Job: a metal end for the ceramic core of a fuse winding, where two silver ribbons stop and the 20 A leaves the core.

Datum is the core's end face. From there the core is ground to 27 mm diameter for 10 mm, with a 0.5 mm chamfer at the edge; beyond that its ribs stand at 28 mm diameter. The part is cemented on this seat. Two ribbons, 2.4 × 0.05 mm, run from the ribs on to its outside and are spot-welded there, and they must not cross a step. A flat copper ring, 25 mm outside and 14 mm inside, is brazed on its end.

The core has a 10 mm bore that must stay open for sand. A live sleeve reaching 3.1 mm off the axis passes through the middle, and needs at least 3 mm to any metal round it. The winding runs at about 115 °C. We build 40,000 of these a year.

The outside has to be 28 mm, flush with the ribs, so that the ribbons run on without a step. That leaves 0.5 mm over the 27 mm seat: 0.4 mm of copper and 0.1 mm of cement. A shallow cup drawn from 0.4 mm sheet does this in one draw. Its wall offers π × 27.6 × 0.4 = 35 mm² to the 20 A.

The cup is 10 mm long overall, so its wall covers 9.6 mm of the seat and stops just short of the ribs. The outer corner radius is 1.2 mm, which leaves a flat 25.6 mm across for the 25 mm ring.

The centre hole is 14 mm, like the ring's. It does not narrow the core's bore, and it keeps 3.9 mm round the live sleeve. The copper stays bare for the welds and the braze.

The part in build123d (millimetres):

```python
"""Core cap. Z = 0 is the outside of its floor, 0.4 mm off the core's end face; Z points along the core, to the cup's open rim."""

from build123d import *

CORE_D = 28
CORE_CAP_T, CORE_CAP_R, CORE_CAP_L, CORE_CAP_HOLE_D = 0.4, 1.2, 10, 14


def sheet_section(outline, thickness):
    """Section of formed sheet. outline: (x, z, corner radius) along its underside, from the axis to the rim."""
    with BuildSketch(Plane.XZ) as section:
        with BuildLine():
            FilletPolyline([p[:2] for p in outline], radius=[p[2] for p in outline[1:-1]])
            offset(amount=thickness, side=Side.LEFT)
        make_face()
    return section.sketch


def drawn(outline, thickness):
    with BuildPart() as shell:
        revolve(sheet_section(outline, thickness), axis=Axis.Z)
    return shell.part


def core_cap_outline():
    return [(0, 0, 0), (CORE_D / 2, 0, CORE_CAP_R), (CORE_D / 2, CORE_CAP_L, 0)]


with BuildPart() as cap:
    add(drawn(core_cap_outline(), CORE_CAP_T))
    Hole(CORE_CAP_HOLE_D / 2)

result = cap.part
```
